- Holds the lower end of a levelling rod on a robot's turret. Any give here tilts the tool.
- Datum: the rod pin's level axis, and the vertical plane of the turret's pad.
- Pad: centred 221 mm below the axis; M8 threads at ±14 across and ±12 in height; two 10 mm dowels at ±12 in height, standing 10 mm out of it.
- Pin: 18 mm shank, with a 44 mm flange on the side away from the turret, held by four M4 on a 34 mm circle.
- The rod swings on the turret's side of the plane, its face 1.5 mm from it and its bearings centred 12 mm from it.
- Worst load: 2.75 kN across, at the pin, when the arm is driven against a stop.
- Indoors; 400 a year.

At the foot the load makes 2.75 × 221 = 608 N m. A flat bar standing on edge to that load is the stiffest simple shape, so I cut the outline by laser from 25 mm S355 plate and mill only the holes.

The head is 44 mm across, like the pin's flange, and the foot 46. Between them the sides curve in to about 30 mm. In this neck, in-plane bending peaks some 130 mm below the pin, where the width is 33: about 78 MPa. Across the upper bolt holes, 209 mm below the pin, it is about 140, well under the steel's yield.

The foot joint needs strong dowels. Four M8 at 18 kN each hold about 4 × 18 × 0.15 × 18.4 = 199 N m by friction. The dowels, 24 mm apart, take the rest: (608 − 199) / 0.024 = 17 kN each. The upper one also bears half the load itself: 17 + 2.75 / 2 = 18.4 kN, or 234 MPa in shear. Plain dowels, ISO 2338, are unhardened: at some 400 MPa tensile strength they shear near 0.6 × 400 = 240 MPa, which leaves no margin. So I call for through-hardened ones of the same size, ISO 8734 type A, 10 × 20: at some 1800 MPa tensile strength they shear near 0.6 × 1800 = 1080 MPa, over four times the load. Their holes are blind, 11 mm deep from the back.

The M8 heads sink 7.5 mm into the plate. The pin's seat goes right through, so the pin is held over the full 25 mm.

The part in CadQuery (millimetres):

```python
"""Rod bracket, drawn lying down: the pin's axis is z, the turret's pad touches z = 0, and y points up on the robot."""

import math
import cadquery as cq


def polar(radius, angle):
    return radius * math.cos(math.radians(angle)), radius * math.sin(math.radians(angle))


def corners_of(dx, dy):
    return [(dx, dy), (-dx, dy), (-dx, -dy), (dx, -dy)]


LEAD = 0.5
PITCH = {3: 0.5, 4: 0.7, 5: 0.8, 6: 1, 8: 1.25, 10: 1.5, 12: 1.75, 14: 2}
CLEAR = {3: 3.4, 4: 4.5, 5: 5.5, 6: 6.6, 8: 9, 10: 11, 14: 15.5}
TAP_DRILL = {3: 2.5, 4: 3.3, 5: 4.2, 6: 5, 8: 6.8, 10: 8.5, 12: 10.2, 14: 12}
DRILL_POINT = 140
BRACKET_T = 25
BRACKET_DROP = 221
BRACKET_SCREWS, BRACKET_DOWELS = corners_of(14, 12), [(0, 12), (0, -12)]
BRACKET_DOWEL_D, BRACKET_DOWEL_L = 10, 20  # through-hardened, ISO 8734 type A: they hold the bracket when the forearm is driven against a stop
PIN_SHANK = 18
PIN_CIRCLE = 34


def cutter(size, depth, d, deep):
    """The metal that a feature takes away."""
    r, cone = size / 2, 1 / math.tan(math.radians(DRILL_POINT / 2))
    side = [(0, 0), (r, 0), (r, -depth), (d / 2, -depth), (d / 2, -deep), (0, -deep - d / 2 * cone)]
    return cq.Workplane("XZ").polyline(side).close().revolve(360, (0, 0, 0), (0, 1, 0)).val()


def tapped(d, depth):
    return cutter(d, depth, TAP_DRILL[d], depth + 2 * PITCH[d])


def reamed(d, depth):
    return cutter(d, depth, round(d - 0.2, 1), depth + 1)


BRACKET_HEAD, BRACKET_HALF, BRACKET_WAIST = 22, 23, 15
BRACKET_FOOT = -BRACKET_DROP - 22

neck, hip = polar(BRACKET_HEAD, -35), (BRACKET_HALF, BRACKET_FOOT + 52)
tap = tapped(4, 9)
ream = reamed(BRACKET_DOWEL_D, BRACKET_DOWEL_L / 2 + 1)

bracket = (
    cq.Workplane("XY")
    .moveTo(-neck[0], neck[1])
    .threePointArc((0, BRACKET_HEAD), neck)
    .threePointArc((BRACKET_WAIST, -85), hip)
    .lineTo(BRACKET_HALF, BRACKET_FOOT)
    .lineTo(-BRACKET_HALF, BRACKET_FOOT)
    .lineTo(-hip[0], hip[1])
    .threePointArc((-BRACKET_WAIST, -85), (-neck[0], neck[1]))
    .close()
    .extrude(BRACKET_T)
    .edges("|Z").edges("<Y").fillet(3)
)

bracket = (
    bracket.faces(">Z").workplane(origin=(0, 0, 0))
    .cskHole(PIN_SHANK, PIN_SHANK + 2 * LEAD, 90)
    .faces(">Z").workplane(origin=(0, 0, 0))
    .polarArray(PIN_CIRCLE / 2, 0, 360, 4)
    .cutEach(lambda loc: tap.moved(loc), True)
    .faces(">Z").workplane(origin=(0, -BRACKET_DROP, 0))
    .pushPoints(BRACKET_SCREWS)
    .cboreHole(CLEAR[8], 14, 7.5)
    .faces("<Z").workplane(origin=(0, -BRACKET_DROP, 0))
    .pushPoints(BRACKET_DOWELS)
    .cutEach(lambda loc: ream.moved(loc), True)
)

result = bracket
```
